Technicians clean a measuring cylinder regularly, and this part holds it in its housing. It has to come off by hand, without tools, and bring the cylinder with it.

Depths are from the underside of the housing's flange. The housing has a male M32 x 1.5 thread, 15.5 mm long with a 3 mm relief at the flange. The cylinder, 25.96 mm in diameter, ends at 20.5 mm. On it lies a plastic ring, 25.7 mm across and 2 mm thick, which must be centred and pressed against the cylinder.

A 22 mm carrier on the piston moves up and down on the axis and must reach the ring without touching anything else. Its 32 mm flange comes as close as 44.5 mm. At its other end the piston has a 17 mm stop, which cannot pass through the cylinder. Gas at 3 bar pushes the cylinder outward over a 26 mm bore. Quantity: 200 a year.

The clamp must act on the ring and nowhere else. The cap's rim therefore stops 1 mm short of the housing's flange, and its inner lip meets the ring at 22.5 mm. The gas load is only 0.3 x 531 = 159 N, which the M32 thread takes easily.

I turn it from 303 stainless in steps from one side. The thread runs to 18.5 mm, a clearance bore of 30.5 mm to 21 mm, and a 26 mm recess to 22.5 mm, which centres the ring. A 23 mm mouth goes through to the end at 28.5 mm. It passes the 22 mm carrier with 0.5 mm all round and still holds the 25.7 mm ring. The carrier's 32 mm flange cannot pass it, so the unscrewed cap, pulled away from the housing, draws the piston along, and the piston's stop brings the cylinder.

For grip the outside is 44 mm, with twelve milled flutes 1.5 mm deep. They leave 4.5 mm of wall over the thread. A plain 40 mm band next to the housing lets the cutter run out.

The model, in build123d:

```python
"""Cap. The underside of the housing's flange is at z = -32.5, and depths run from there towards -z."""

from collections import namedtuple
from build123d import *

Thread = namedtuple("Thread", "d pitch start end")
CYLINDER_D = 26
CYLINDER_TOP = -17
CYLINDER_L = 36
THRUST_T = 2
CAP_TAP, CAP_LIP, CAP_END, CAP_MOUTH = Thread(32, 1.5, -33.5, -51), CYLINDER_TOP - CYLINDER_L - THRUST_T, -61, 23
CAP_RECESS = CAP_LIP + 1.5  # centres the outer thrust ring
CAP_D, CAP_BAND, FLUTES, FLUTE_D, FLUTE_PCD = 44, -40, 12, 7, 48


def core(thread):
    return round(thread.d - thread.pitch, 1)


def turned(z, *steps, on=Plane.XY, mode=Mode.ADD):
    """Revolves, from z on, cylinders (diameter, to z) and cones (diameter, diameter, to z)."""
    points = [(0, z)]
    for *d, to in steps:
        points += [(d[0] / 2, z), (d[-1] / 2, to)]
        z = to
    with BuildSketch(Plane(on.origin, on.x_dir, -on.y_dir)) as section:
        Polygon(*dict.fromkeys(points + [(0, z)]), align=None)
    revolve(section.sketch, Axis(on.origin, on.z_dir), mode=mode)


def bored(z, *steps, on=Plane.XY):
    turned(z, *steps, on=on, mode=Mode.SUBTRACT)


def rims(piece, *places):
    """The round edges about the z axis at each (diameter, z)."""
    return [e for e in piece.edges().filter_by(GeomType.CIRCLE)
            if any(abs(2 * e.radius - d) < 0.001 and (e.arc_center - (0, 0, z)).length < 0.001 for d, z in places)]


band = 40
with BuildPart() as cap:
    turned(CAP_END, (CAP_D, CAP_BAND), (band, CAP_TAP.start))
    chamfer(rims(cap, (CAP_D, CAP_END), (CAP_D, CAP_BAND), (band, CAP_TAP.start)), 1)
    bored(CAP_TAP.start, (CAP_TAP.d, CAP_TAP.end), (core(CAP_TAP), CAP_RECESS), (CYLINDER_D, CAP_LIP), (CAP_MOUTH, CAP_END))
    with PolarLocations(FLUTE_PCD / 2, FLUTES, 180 / FLUTES):
        Hole(FLUTE_D / 2, -CAP_END)

result = cap.part
```
